A red lamp inside a servo drive warns that its capacitors are still charged. It stands on a side board and shines sideways, so its light must be brought to the front panel and turned through a right angle.

From the panel's face, the hole is 3.2 mm wide for the first 1 mm, and then 2.4 mm wide to a depth of 5.5 mm. The panel is PC-ABS, and a boss about 5 mm across stands round the hole at the back. The lamp is 2 mm across. Its centre is 24.5 mm behind the face, and its tip 2 mm to the left of the hole's axis. The visible end should lie flush. Nothing may fall out in a parcel drop, and the part goes in from the front. The air inside is warm, up to perhaps 70 °C. We need 20,000 a year.

Clear polycarbonate carries the light, stands the warmth and isn't brittle in a drop. It is moulded in a polished mould that parts along the rod's axis.

The rod is 2 mm thick, like the lamp, and passes the lamp's tip with a gap of 1 mm. Its end is cut at 45 degrees, with the middle of the slant 24.5 mm behind the face. Light from the left meets that slant from inside. Polycarbonate reflects totally beyond about 39 degrees, so the light turns forward without any mirror coating.

A small flat, 0.6 mm wide, is left at the tip. It takes the gate, away from the visible head.

The head is 3 mm across and 1 mm high. It stops in the counterbore and lies flush. Behind it the rod is 2.3 mm thick and enters the hole freely. Three rounded ribs, 0.3 mm wide, reach out to 2.48 mm, 0.08 mm more than the hole, for a press fit. Short cones lead the rod and its ribs in. One rib lies on the mould's parting line, a quarter turn from the slant, so that none of them catches in the mould.

Without ribs, a rod 2.48 mm thick all round is too tight. The press is 3.3% of the hole's width and stretches the boss by about 2.5%, where PC-ABS bears less than 1% for years. In the warmth the boss may crack and let the rod go. The three ribs touch only 0.6 mm of the hole's 7.5 mm round. Even at 100 MPa, well past the 60 MPa or so at which polycarbonate yields, they press like 8 MPa all round, and that stretches the boss by about 0.7%. So it is the ribs that are crushed, and they hold so light a part easily.

Head and hole are round, so nothing sets which way the slant faces. Half a turn out, the head stays dark over charged capacitors. The slanted end goes in first, so the rod must be pressed in against a stop shaped to the slant, which stands behind the bare panel and takes the small flat on the lamp's side. Half a turn out, the rod meets the stop early, and its head stays more than 1 mm proud. The head must also be seen lit on every drive before it is packed.

The model, in CadQuery:

```python
"""Light pipe. Its head lies flush in the front at z = 0; its slanted end turns the light that comes from -x."""

import cadquery as cq

PIPE_LAND = 0.6
LAMP_D = 2
PIPE_HEAD, PIPE_SEAT, PIPE_TIGHT, PIPE_BOSS_Y, CHARGE_Y = (3, 1), 2.4, 0.08, 5.5, 24.5  # the charge lamp stands on the power board, behind a light pipe
PIPE_ROOT, PIPE_RIB_W = 2.3, 0.3  # the rod between its three crush ribs, and their width


def turned(profile):
    """The section (r, z) of a round body, revolved about z."""
    return cq.Workplane("XZ").polyline(profile).close().revolve(360, (0, 0, 0), (0, 1, 0))


PIPE_END = CHARGE_Y + (LAMP_D - PIPE_LAND) / 2

(head, high), seat, end = PIPE_HEAD, (PIPE_SEAT + PIPE_TIGHT) / 2, PIPE_END
root, rib = PIPE_ROOT / 2, PIPE_RIB_W / 2
corner = seat + rib  # of a triangle, whose rounded corners are the ribs
across = corner * 3**0.5 / 2

# the ribs, one of them on the mould's parting line, with a cone that leads them in
triangle = (
    cq.Sketch()
    .polygon([(0, corner), (-across, -corner / 2), (across, -corner / 2), (0, corner)])
    .vertices()
    .fillet(rib)
)
ribs = (
    cq.Workplane("XY", origin=(0, 0, -high))
    .placeSketch(triangle)
    .extrude(high - PIPE_BOSS_Y)
    .intersect(turned([(0, 0), (head, 0), (LAMP_D / 2, 0.6 - PIPE_BOSS_Y), (0, 0.6 - PIPE_BOSS_Y)]))
)

rod = turned([
    (0, 0), (head / 2, 0), (head / 2, -high), (root, -high),
    (root, 0.6 - PIPE_BOSS_Y), (LAMP_D / 2, -PIPE_BOSS_Y), (LAMP_D / 2, -end), (0, -end),
])

# the slanted end, at 45 degrees from the edge of the land
slant = (
    cq.Workplane("XZ", origin=(PIPE_LAND - LAMP_D / 2, 0, -end))
    .polyline([(0, 0), (LAMP_D, 0), (LAMP_D, LAMP_D)])
    .close()
    .extrude(LAMP_D, both=True)
)

result = rod.union(ribs).cut(slant)
```
